Beside the hand-over table of a storage machine, an emergency stop and three push buttons sit one above another in a painted steel wall 1.5 mm thick. We want a face plate that frames them and marks them as one group. The controls' own nuts clamp through plate and wall.

Heights are from the table's top, all on one vertical line:
- emergency stop at 203 mm, hole 22.3 mm, with a guard collar of 44 mm
- buttons at 159, 121 and 83 mm, holes 19.2 mm, heads 22 mm

The flat of the wall reaches 56 mm to one side of that line and 51 mm to the other, and from the table up to 283 mm. Operators push with a flat hand, and the wall backs the plate. Sleeves and reels rub past it all day. Quantity: 150 a year.

The wall takes the load, so the plate only has to stay flat, look tidy and survive rubbing. I use 5052 aluminium sheet, 2 mm, cut by laser and powder coated in a grey that sets it off from the wall. At 150 a year a tool for it would not pay.

It is 68 mm wide, which leaves 12 mm beside the stop's 44 mm collar and stays well inside the wall's flat. It starts 20 mm above the table and is 220 mm high, so it ends 15 mm above the collar. The corners have a 14 mm radius, so that none catches a sleeve. The front rim is rounded to 0.5 mm all round before coating. Left square by the laser, it would scrape sleeves, and its coat would wear through first.

The four holes repeat those in the wall, at 183, 139, 101 and 63 mm from the plate's lower edge. Plate and wall make 3.5 mm for the nuts to clamp. No other fastening is needed, because four controls hold it in line.

CAD program (build123d, mm):

```python
"""Control plate. The constants in Z are heights from the floor, with the table's top at 1019; the part's origin is the middle of its lower edge, on the back."""

from build123d import *

CONTROL_W = 68
CONTROL_Z = 1039
CONTROL_H = 220
CONTROL_T = 2
CONTROL_RIM = 0.5  # radius of the front rim, rounded before coating
STOP_Z, STOP_HOLE, BUTTON_Z, BUTTON_HOLE = 1222, 22.3, (1178, 1140, 1102), 19.2
LOW = (Align.CENTER, Align.CENTER, Align.MIN)


def outline(points):
    """A polygon; a third number rounds that corner."""
    with BuildSketch() as sketch:
        Polygon(*[p[:2] for p in points], align=None)
        for x, y, *radius in points:
            if radius:
                fillet(sketch.vertices().sort_by_distance((x, y, 0))[0], radius[0])
    return sketch.sketch


def rectangle(xs, ys, *radius):
    return [(xs[0], ys[0], *radius), (xs[1], ys[0], *radius), (xs[1], ys[1], *radius), (xs[0], ys[1], *radius)]


def raised(sketch, z0, z1, mode=Mode.ADD, plane=Plane.XY):
    extrude(plane.offset(z0) * sketch, amount=z1 - z0, dir=plane.z_dir, mode=mode)


def boss(d, z0, z1, points=((0, 0),), plane=Plane.XY, mode=Mode.ADD):
    with Locations(*[plane.location * Pos(*p, z0) for p in points]):
        Cylinder(d / 2, z1 - z0, align=LOW, mode=mode)


def holes(d, z0, z1, points=((0, 0),), plane=Plane.XY):
    boss(d, z0, z1, points, plane, Mode.SUBTRACT)


with BuildPart() as part:
    raised(outline(rectangle((-CONTROL_W / 2, CONTROL_W / 2), (0, CONTROL_H), 14)), 0, CONTROL_T)
    fillet(part.edges().group_by(Axis.Z)[-1], CONTROL_RIM)
    holes(STOP_HOLE, 0, CONTROL_T, [(0, STOP_Z - CONTROL_Z)])
    holes(BUTTON_HOLE, 0, CONTROL_T, [(0, z - CONTROL_Z) for z in BUTTON_Z])

result = part.part
```
